- Stiffens the rear end of a drone's thin battery hatch and rests on the fuselage when the hatch is shut.
- Datum: fuselage axis; X aft from the nose, Y right, Z up.
- Hatch: 1 mm skin, outside height 57.5 on the centre line, falling to about 33 at Y ±80. It ends near X 365.
- Latches: two housings under the hatch, from X 327 aft, at Y ±59.
- Sill to rest on: upper face at Z 20, solid outside Y ±70.
- Beneath: battery leads and lifting loops rise to about Z 27, within Y ±57.
- Load: about 15 N of suction on the whole hatch at 22 m/s, and the hand that presses it shut.
- Lifted off at every battery change, in dry weather.
- Yearly need: 150.

A thin formed skin bows when a hand presses it, and the latches then miss their holes. The arch therefore stands right ahead of the latches, with its middle at X 322.5 and 3 mm clear of their housings.

The loads are small, and the shape is a flat outline, so 3 mm laser-cut birch plywood will do. The upper edge follows the inside of the skin and is bonded to it.

The feet stand at Z 20 and reach out to Y ±80, so each has 10 mm on the solid part of the sill. The hand's push goes straight down there instead of into the hatch's rim.

A half ellipse, 128 mm wide and 25.5 high, is cut from the middle. It clears the leads and loops and leaves about 11 mm of wood at the crown and 16 mm at each foot.

CAD program (CadQuery, mm):

```python
"""Front hatch arch, drawn flat: x is the brief's Y, y is its Z, and z runs aft from X 322.5."""

import math
import cadquery as cq

HULL_WALL = 1
DRAFT = math.tan(math.radians(1.5))
BOND = 0.16  # epoxy between a skin and what is bonded to it
PLY = 3
HULL = [(0, 0, 0, 0, 2.2), (29, 46, 24, 52, 2.3), (67, 69, 38, 83, 2.5), (105, 83, 47, 104, 2.7), (143, 92, 53, 118, 2.9), (190, 95, 57, 124, 3),
        (280, 95, 58, 124, 3), (430, 95, 56, 124, 3), (490, 95, 56, 124, 3), (590, 93, 53, 121, 3), (696, 84, 48, 103, 2.8), (790, 65, 42, 75, 2.6),
        (865, 46, 37, 52, 2.4), (940, 34, 34, 37, 2.2), (990, 31.5, 33, 33, 2.2), (1090, 31.5, 33, 33, 2.2), (1270, 31, 32, 32, 2.2),
        (1400, 27, 27, 27, 2), (1500, 27, 27, 27, 2)]
TOP_FULLNESS = 2.2
HATCH_ARCHES = (89.5, 322.5, 652.5)
SILL_Z = 20


def faired(table, at):
    """The table's values at a place, on curves that never overshoot and that leave the first row as a round end does."""
    run = [math.sqrt(abs(row[0] - table[0][0])) for row in table]
    s = math.sqrt(max((at - table[0][0]) * math.copysign(1, table[1][0] - table[0][0]), 0))
    k = min(sum(r <= s for r in run), len(run) - 1) - 1
    step, values = run[k + 1] - run[k], []
    t = (s - run[k]) / step
    for col in range(1, len(table[0])):
        rate = lambda i: (table[i + 1][col] - table[i][col]) / (run[i + 1] - run[i])
        rates = [(rate(max(i - 1, 0)), rate(min(i, len(run) - 2))) for i in (k, k + 1)]
        p, q = (2 * a * b / (a + b) if a * b > 0 else 0 for a, b in rates)
        values.append((1 - t) ** 2 * ((1 + 2 * t) * table[k][col] + t * step * p) + t * t * ((3 - 2 * t) * table[k + 1][col] + (t - 1) * step * q))
    return values


def spread(a, b, count):
    return [a + (b - a) * k / (count - 1) for k in range(count)]


def polar(r, degrees):
    return r * math.cos(math.radians(degrees)), r * math.sin(math.radians(degrees))


ROLL = [polar(1, a)[::-1] for a in range(-24, 91, 6)]  # a ball that rolls along the inside of a skin


def hull(x, inset=0):
    """Half width, height, depth and lower fullness of the fuselage, so far inside its face."""
    rolled = [[size - inset * c for size in faired(HULL, x - inset * s)[:3]] for s, c in ROLL]
    return (*(min(sizes) for sizes in zip(*rolled)), faired(HULL, x)[3])


def oval(width, high, n, count=21):
    """Half a superellipse from one end of its width to the other; its sides lean in by the draft."""
    rays = [(math.cos(a), abs(math.sin(a))) for a in spread(0, math.pi, count)]
    return [((width - DRAFT * high * s * r) * c * r, high * s * r) for c, s in rays for r in [(abs(c) ** n + s ** n) ** (-1 / n)]]


def about(middle, size):
    return middle - size / 2, middle + size / 2


x = HATCH_ARCHES[1]
half = 80

# the upper half of the fuselage's section, at the smaller face of the sheet
face = min(about(x, PLY), key=lambda face: sum(hull(face)[:3]))
width, height, _, full = hull(face, HULL_WALL + BOND)
top = oval(width, height, min(TOP_FULLNESS, full))

former = (
    cq.Workplane("XY", origin=(0, 0, -PLY / 2))
    .spline(top, parameters=list(range(len(top))))
    .close()
    .extrude(PLY)
)

limits = cq.Workplane("XY").box(2 * half, 100 - SILL_Z, 2 * PLY).translate((0, (SILL_Z + 100) / 2, 0))

opening = (
    cq.Workplane("XY", origin=(0, SILL_Z, -PLY / 2))
    .ellipse(half - 16, hull(x)[1] - SILL_Z - 12)
    .extrude(PLY)
)

result = former.intersect(limits).cut(opening)
```
